Pupils mount their controller, a servo and other accessories on top of a small robot. This part is that top. Coordinates are x forward, y left, from its centre.

- It rests on two rail flanges covering y = 55 to 70 on each side, with M3 threads at (0, ±61) and (±78.5, ±61).
- End caps leave 170.8 mm free in length.
- A 6.2 mm stop button rises at (−78.5, 0). The light of a charge lamp below must show at (−78.5, 17.5).
- Servo: centre (53.2, 0), body 40 × 20 mm, screws at 50 × 10 mm, with a thin rib at each end.
- Arduino Uno R3 and Mega 2560: power-socket corners at (−50.3, 33) and (−50.3, 48), long sides along −y, standard hole patterns.
- Load: 1.5 kg, or 100 N from a palm 80 mm across.
- Screw heads must not stand proud.
- 2,000 a year.

The lid spans 110 mm between the flanges, and the leaning palm governs. It bends the middle with 100 × (110/4 − 80/8) = 1,750 N mm. Under the palm about 27 mm of metal is left between the openings. At 1.9 mm thickness that gives about 110 MPa, against a yield of about 190 for aluminium 5052-H32. A test must confirm it, since slot ends raise the stress.

Everything is a flat cut-out, so one laser program makes it. Countersinking and anodising follow.

The servo gets a 42.5 × 20.5 mm window, with a 56 × 1.5 mm slit for its ribs. Controller holes are 3.2 mm. The Uno's fourth screw falls in a cross slot. The button passes a 7 mm hole with 0.4 mm all round, and the lamp shows through an 8 mm one.

More slots, 3 mm holes and a triangular opening take other accessories and wires.

The model, in CadQuery:

```python
"""Lid."""

import cadquery as cq

SIDES = (1, -1)
T = 1.9
BODY_W = 140
PLATE_L = 170
PLATE_R = 1
SCREW_Y = 61
PLATE_SCREW_X = 78.5
M3_CLEAR = 3.2
M3_SINK = 5.7
HOLE = 3  # accessory holes
PLATE_SCREWS = [(x, s * SCREW_Y) for s in SIDES for x in (-PLATE_SCREW_X, 0, PLATE_SCREW_X)]
CORNER_Y, CORNER_SLOT_L, CORNER_SLOT_GAP = 51.5, 17.5, 4
SLOT_W = 3.5
ARDUINO_X, UNO_Y, MEGA_Y = -50.3, 33, 48  # each board's corner at its power socket; it lies along -y
UNO_HOLES = [(15.24, 50.8), (66.04, 35.56), (66.04, 7.62)]  # Arduino Uno R3; its fourth screw goes in the rear cross slot
MEGA_HOLES = [(13.97, 2.54), (15.24, 50.8), (90.17, 50.8), (96.52, 2.54)]  # Arduino Mega 2560
BOARD_HOLES = [(ARDUINO_X + across, y - along) for y, holes in ((UNO_Y, UNO_HOLES), (MEGA_Y, MEGA_HOLES)) for along, across in holes]
CROSS_SLOTS = [(ARDUINO_X + MEGA_HOLES[0][1], 53), (10.3, 70)]  # x, length
LONG_SLOTS = [(-26, 43, 37), (53.5, 21, 26.5)]  # x, y, length
PANEL_HOLES = [(17.5, 8), (0, 7), (-17.5, 6)]  # y, diameter
PAIRED_HOLES = [(-41, 27.3), (-4.5, 27.3), (PLATE_SCREW_X, 20)]
SERVO_X, SERVO_WINDOW, SERVO_HOLES, SERVO_HOLE = 53.2, (42.5, 20.5), (50, 10), 3.5  # standard 40 x 20 hobby servo; it is free down to the floor
SERVO_SLIT = (56, 1.5)
TRIANGLE_X, TRIANGLE_L, TRIANGLE_W, TRIANGLE_R, TRIANGLE_TIP_R = -32.5, 28.7, 46, 3.5, 2.5


def corners(x, y):
    return [(sx * x, sy * y) for sx in SIDES for sy in SIDES]


def lid_blank():
    triangle = (
        cq.Sketch()
        .polygon([
            (TRIANGLE_X, TRIANGLE_W / 2),
            (TRIANGLE_X, -TRIANGLE_W / 2),
            (TRIANGLE_X + TRIANGLE_L, 0),
            (TRIANGLE_X, TRIANGLE_W / 2),
        ])
        .vertices("<X").fillet(TRIANGLE_R).reset()
        .vertices(">X").fillet(TRIANGLE_TIP_R).reset()
    )
    window = cq.Sketch().rect(*SERVO_WINDOW).vertices().fillet(0.5).reset()
    slit_l, slit_w = SERVO_SLIT
    servo_holes = [(SERVO_X + x, y) for x, y in corners(SERVO_HOLES[0] / 2, SERVO_HOLES[1] / 2)]
    reach = CORNER_SLOT_GAP + CORNER_SLOT_L / 2
    blank = (
        cq.Sketch()
        .rect(PLATE_L, BODY_W).vertices().fillet(PLATE_R).reset()
        .face(triangle, mode="s")
        .push([(SERVO_X, 0)]).face(window, mode="s")
        .slot(slit_l - slit_w, slit_w, mode="s").reset()
        .push(servo_holes).circle(SERVO_HOLE / 2, mode="s").reset()
        .push(corners(PLATE_SCREW_X, CORNER_Y)).circle(HOLE / 2, mode="s").reset()
        .push(corners(PLATE_SCREW_X - reach, CORNER_Y))
        .slot(CORNER_SLOT_L - HOLE, HOLE, mode="s").reset()
        .push(corners(PLATE_SCREW_X, CORNER_Y - reach))
        .slot(CORNER_SLOT_L - HOLE, HOLE, angle=90, mode="s").reset()
    )
    for x, length in CROSS_SLOTS:
        blank = blank.push([(x, 0)]).slot(length - SLOT_W, SLOT_W, angle=90, mode="s").reset()
    for x, y, length in LONG_SLOTS:
        blank = blank.push([(x, y), (x, -y)]).slot(length - SLOT_W, SLOT_W, mode="s").reset()
    for y, d in PANEL_HOLES:
        blank = blank.push([(-PLATE_SCREW_X, y)]).circle(d / 2, mode="s").reset()
    return (
        blank
        .push([(x, s * y) for x, y in PAIRED_HOLES for s in SIDES]).circle(HOLE / 2, mode="s").reset()
        .push(BOARD_HOLES).circle(M3_CLEAR / 2, mode="s").reset()
    )


result = (
    cq.Workplane("XY")
    .placeSketch(lid_blank())
    .extrude(T)
    .faces(">Z").workplane(origin=(0, 0, T))
    .pushPoints(PLATE_SCREWS)
    .cskHole(M3_CLEAR, M3_SINK, 90)
)
```
